We need the writing surface of a pen plotter. It is bonded with acrylic adhesive film to a flat steel base that is free over x ±184 and y 3.5 to 260 (mm; x from the middle, y back from the front edge).

An A4 sheet lies on it sideways, its rear edge at y 228 and its left edge at x −147. A clip holds the sheet from x 139 rightward, and nothing is written there. Users must be able to lay paper square and read its position in centimetres, yet the pen, pressing with up to 2 N, must not cross a ridge or groove under the written area.

M3 screws pass through into the base at x 13.5 and 88.5, y 233, and at x 162.5, y 96, 120 and 144. Hands and paper rub the surface all day. We build 2,000 a year.

The base gives the stiffness, so this plate only has to be smooth, hard-wearing and marked. Aluminium 5052 sheet, 1 mm thick and bought black anodised, does that. The laser cuts the outline and engraves bright marks in one set-up, which keeps the scales square to the edges.

The plate is 340 x 234 with R6 corners, from y 4 to 238, so all five 3.4 screw holes fall inside it.

The scales are a 300 x 220 frame with 8 mm ticks every 10 along the front and left. The ticks end at y 16 and x −147. The sheet's front edge lies at 228 − 210 = 18, so no tick runs under it. The frame's right side, at x 145, does pass under the sheet, but in the clip's strip, where nothing is written. Its rear side follows the sheet's edge. Lines are 0.4 wide and 0.3 deep, which leaves 0.7 of metal.

The model, in build123d:

```python
"""Platen."""

from build123d import *

CLEAR = {3: 3.4, 4: 4.5, 5: 5.5}
PLATEN_W, PLATEN_D, PLATEN_T, PLATEN_R, PLATEN_Y = 340, 234, 1, 6, 4
GRID_X, GRID_Y, GRID_STEP, GRID_COUNT = -155, 8, 10, (30, 22)
GRID_LINE, GRID_DEPTH, GRID_TICK = 0.4, 0.3, 8  # the ticks end outside an A4 sheet; the frame's right side runs under it, in the clip's strip
STOP_AT = (51, 233)
STOP_SCREWS = 75
CLIP_AT = (163, 119)
CLIP_SCREWS = [(-0.5, 1 + 24 * k) for k in (-1, 0, 1)]
SIDES = (-1, 1)
STOP_HOLES = [(STOP_AT[0] + s * STOP_SCREWS / 2, STOP_AT[1]) for s in SIDES]
CLIP_HOLES = [(CLIP_AT[0] + x, CLIP_AT[1] + y) for x, y in CLIP_SCREWS]


def platen_blank():
    with BuildSketch() as blank:
        with Locations((0, PLATEN_Y + PLATEN_D / 2)):
            RectangleRounded(PLATEN_W, PLATEN_D, PLATEN_R)
        with Locations(STOP_HOLES + CLIP_HOLES):
            Circle(CLEAR[3] / 2, mode=Mode.SUBTRACT)
    return blank.sketch


wide, deep = (n * GRID_STEP for n in GRID_COUNT)
with BuildPart() as platen:
    extrude(platen_blank(), PLATEN_T)
    with BuildSketch(Plane.XY.offset(PLATEN_T)):
        with Locations((GRID_X + wide / 2, GRID_Y + deep / 2)):
            Rectangle(wide + GRID_LINE, deep + GRID_LINE)
            Rectangle(wide - GRID_LINE, deep - GRID_LINE, mode=Mode.SUBTRACT)
        with Locations((GRID_X + wide / 2, GRID_Y + GRID_TICK / 2)):
            with GridLocations(GRID_STEP, 0, GRID_COUNT[0] - 1, 1):
                Rectangle(GRID_LINE, GRID_TICK)
        with Locations((GRID_X + GRID_TICK / 2, GRID_Y + deep / 2)):
            with GridLocations(0, GRID_STEP, 1, GRID_COUNT[1] - 1):
                Rectangle(GRID_TICK, GRID_LINE)
    extrude(amount=-GRID_DEPTH, mode=Mode.SUBTRACT)

result = platen.part
```
